- Centres and levels a 3.4 g camera between two upright plates and cushions it.
- Datum: the lens axis where it meets the front face of the camera's circuit board; sizes lie in that face unless stated.
- Lens holder: 9 mm square with 1 mm corners, centred on the axis, standing 3.6 mm forward of the board.
- Upright plates: inner faces 9 mm to each side, spread to 9.15 mm at the deck.
- Deck: 8.75 mm below the axis at the board's face. The camera looks up by 20°, so the deck falls away further forward.
- A fixed spacer crosses 5.8 mm below the axis, its nearest corner 2.9 mm ahead of the board.
- Small chips stand on the board from 5 mm above the axis upward.
- Load: about 1 N from the camera in a hard landing.
- Used indoors, 3,000 a year.

Every neighbour is hard and has its own tolerance, so a flat piece of rubber with a little squeeze everywhere does the job. I die-cut it from 3 mm EPDM sheet of 60 Shore A. That fills the 2.9 mm between board and spacer with a light nip.

The shape is a U, open at the top, so it slides up over the lens holder from below. The mouth is 8.8 mm wide for the 9 mm holder. The outside is 18.4 mm wide, 0.2 mm of squeeze against each plate, easing to 0.05 mm at the deck. The foot reaches 8.96 mm below the axis, so its rear edge presses on the deck by 0.2 mm and the square-cut sheet needs no bevel. The arms end 4.5 mm above the axis, clear of the chips. Rounded tips at the mouth lead the holder in.

The model, in build123d:

```python
"""Camera yoke. It centres and levels the camera in the cage."""

import math
from build123d import *

CAGE_WIDTH = 18
CAMERA_AT = (5.4, 10)  # a point on the lens axis, 5.2 ahead of the board's face: forward of the craft's middle, and above the deck
CAMERA_TILT = 20
HOLDER = 9
HOLDER_R = 1
SENSOR_BOARD_X = -5.2
YOKE_THICK, YOKE_SQUEEZE, YOKE_R = 3, 0.2, 0.5  # rubber round the lens holder, tight between the side plates and on the deck


def near(sketch, x, y):
    return sketch.vertices().sort_by_distance((x, y, 0))[0]


def rounded(corners):
    """A polygon of (x, y, radius) corners."""
    with BuildSketch(mode=Mode.PRIVATE) as shape:
        area = sum(a[0] * b[1] - b[0] * a[1] for a, b in zip(corners, corners[1:] + corners[:1]))
        Polygon(*[c[:2] for c in (corners if area > 0 else corners[::-1])], align=None)
        for x, y, r in corners:
            if r:
                fillet(near(shape, x, y), r)
    return shape.sketch


def yoke_corners():
    """The yoke's outline about the lens, across and up, as (x, y, radius)."""
    tilt = math.radians(CAMERA_TILT)
    foot = -(CAMERA_AT[1] + YOKE_SQUEEZE + SENSOR_BOARD_X * math.sin(tilt)) / math.cos(tilt)
    side, jaw = CAGE_WIDTH / 2 + YOKE_SQUEEZE, (HOLDER - YOKE_SQUEEZE) / 2
    half = [(side, foot, YOKE_R), (side, HOLDER / 2, YOKE_R), (jaw, HOLDER / 2, HOLDER_R), (jaw, -jaw, HOLDER_R)]
    return half + [(-x, y, r) for x, y, r in half[::-1]]


outline = rounded(yoke_corners())
with BuildPart() as yoke:
    extrude(outline, YOKE_THICK, dir=(0, 0, 1))

result = yoke.part
```
